Needed: the part that lets a drone's camera yoke swing in roll. The yoke is two flat plates, and it hangs from a fixed 4 mm pin.

Datum: the pin's axis, horizontal, with z up.
- The plates' inner faces are 21 mm apart. Their beam lies from 9.5 to 24 mm below the axis.
- Holes for M2.5 x 8 screws wait in both plates, which are 2 mm thick, 14 mm either side of centre and 17 mm below the axis.
- Two flanged ball bearings, 4 x 8 x 3 mm with a 9.2 mm flange, run on the pin. Their flanges lie against the outer faces, 21 mm apart.
- Above the axis, nuts and screw ends on the fixed side limit the part to 9 mm from it.
- Swing: ±15 degrees. Load: 0.8 kg at 3 g, 24 N.
- 120 a year; outdoors, dusty.

The two bearings must share one line, so I carry both in a single bore through a solid block. The block also spaces the plates at 21 mm.

Acetal suits it: 24 N is little, the material machines cleanly, and it gives enough for a light press fit. The bore is 7.95 mm for an 8 mm bearing, right through, so both seats are cut together. The flanges stop the bearings at the faces.

Below the axis the block is a bar 38 mm long and 13.5 mm high, which stays inside the plates' beam. Its two holes take M2.5 screws from both sides, 6 mm deep each. From the bar a 15 mm neck rises to a round head of 7.5 mm radius. That leaves 3.5 mm of wall round the bearings and 1.5 mm to the 9 mm limit at any roll angle. Fillets of 4.5 mm join neck and bar.

The outline is one constant section, so it mills from plate with simple cutters.

CAD program (OpenSCAD, mm):

```openscad
// Roll block. Carries the two roll bearings above the yoke's beam. Drawn lying down: the pin's axis is z here, and the brief's up is y

$fn = 96;

YOKE_GAP = 21;
BEAM_TOP = -9.5;
BEAM_LOW = -24;
ROLL_BLOCK_L = 38;
ROLL_BLOCK_R = 7.5;
ROLL_SCREW = [14, -17];
GIMBAL_SEAT = 7.95;

CORNER_R = 2;
NECK_FILLET = 4.5;
SCREW_HOLE_R = 1.25;

module rounded_rectangle(size, r) {
    offset(r = r)
        square([size[0] - 2 * r, size[1] - 2 * r], center = true);
}

// Flares the neck out into the top of the base
module neck_fillets() {
    top = BEAM_TOP - 0.5;
    x = ROLL_BLOCK_R + NECK_FILLET;
    difference() {
        translate([-x, top - 1])
            square([2 * x, NECK_FILLET + 1]);
        for (s = [-1, 1])
            translate([s * x, top + NECK_FILLET])
                circle(NECK_FILLET);
    }
}

module outline() {
    difference() {
        union() {
            translate([0, (BEAM_TOP + BEAM_LOW) / 2])
                rounded_rectangle([ROLL_BLOCK_L, BEAM_TOP - BEAM_LOW - 1], CORNER_R);
            circle(ROLL_BLOCK_R);
            translate([-ROLL_BLOCK_R, BEAM_LOW / 2])
                square([2 * ROLL_BLOCK_R, -BEAM_LOW / 2]);
            neck_fillets();
        }
        circle(GIMBAL_SEAT / 2);
        for (s = [-1, 1])
            translate([s * ROLL_SCREW[0], ROLL_SCREW[1]])
                circle(SCREW_HOLE_R);
    }
}

linear_extrude(height = YOKE_GAP, center = true)
    outline();
```
